A hobby-size servo swings a plate that carries a fruit hose, but its shaft can't take the hose's weight. A thin bearing does that. The part I need joins servo, bearing and plate so that the servo gives only the turning. Heights are from the outer face of the servo's horn, positive toward the plate.

- Horn: 20 mm across, 5 mm thick, four M3 threads on a 14 mm circle.
- Bearing: 40 mm bore, 7 mm wide, from −4 to +3; its inner ring is 43 mm outside.
- Plate: rests at +3, with four M3 screws on a 31 mm circle and a 21 mm hole in its centre, which has room for screw heads.

The servo stalls at 2 Nm. The hose tugs with 20 N at 172 mm from the axis, square to the plate. Nothing may reach further back than the horn's rear face. We make ten a year.

The horn fits inside the bearing, so the hub can be a shallow cup, only 8 mm deep, with all three neighbours in almost one plane. It is turned from 6061 bar.

The outside is a 40.01 mm journal, a light press in the bearing's inner ring, with a 43 mm flange that stops the ring at −4 mm. The tug's 20 × 0.172 = 3.4 Nm of tilting goes through this seat into the bearing and not into the servo.

Inside, a recess of 20.2 mm drops over the horn, and a 3 mm web lies on its face. Four M3 screws through the web drive the hub. At stall each takes 2 / (4 × 0.007) = 71 N. An 8 mm hole in the centre leaves the middle of the horn free.

The plate's four M3 threads run the full 8 mm depth through the thick rim, with 3 mm of metal left outside them. The hub is clear anodised, with the fits masked.

CAD program (CadQuery, mm):

```python
"""Swing hub. z points toward the plate, and the horn's outer face lies on z = 17.5 (HORN_Z)."""

import cadquery as cq

HORN_Z = 17.5
HORN_PCD = 14
CATCHER_PCD = 31
SWING_BEARING = (40, 52, 7, 43)
SWING_BEARING_Z = 13.5
CLEARANCE = {3: 3.4}

SWING_SEAT_Z = SWING_BEARING_Z - 1
SWING_TOP = SWING_BEARING_Z + SWING_BEARING[2]


def swing_hub_profile():
    """It sits over the servo's horn, inside the bearing."""
    horn, flange, journal = 10.1, SWING_BEARING[3] / 2, SWING_BEARING[0] / 2 + 0.005
    chamfer = 0.4
    return [
        (horn, SWING_SEAT_Z + chamfer),
        (horn + chamfer, SWING_SEAT_Z),
        (flange, SWING_SEAT_Z),
        (flange, SWING_BEARING_Z),
        (journal, SWING_BEARING_Z),
        (journal, SWING_TOP - chamfer),
        (journal - chamfer, SWING_TOP),
        (4, SWING_TOP),
        (4, HORN_Z),
        (horn, HORN_Z),
    ]


profile = swing_hub_profile()

piece = cq.Workplane("XZ").polyline(profile).close().revolve(360, (0, 0, 0), (0, 1, 0))

result = (
    piece.faces(">Z")
    .workplane(origin=(0, 0, SWING_TOP))
    # horn screws, M3 clearance
    .polarArray(HORN_PCD / 2, 45, 360, 4)
    .hole(CLEARANCE[3])
    # catcher screws, tapped M3
    .polarArray(CATCHER_PCD / 2, 0, 360, 4)
    .hole(3)
)
```
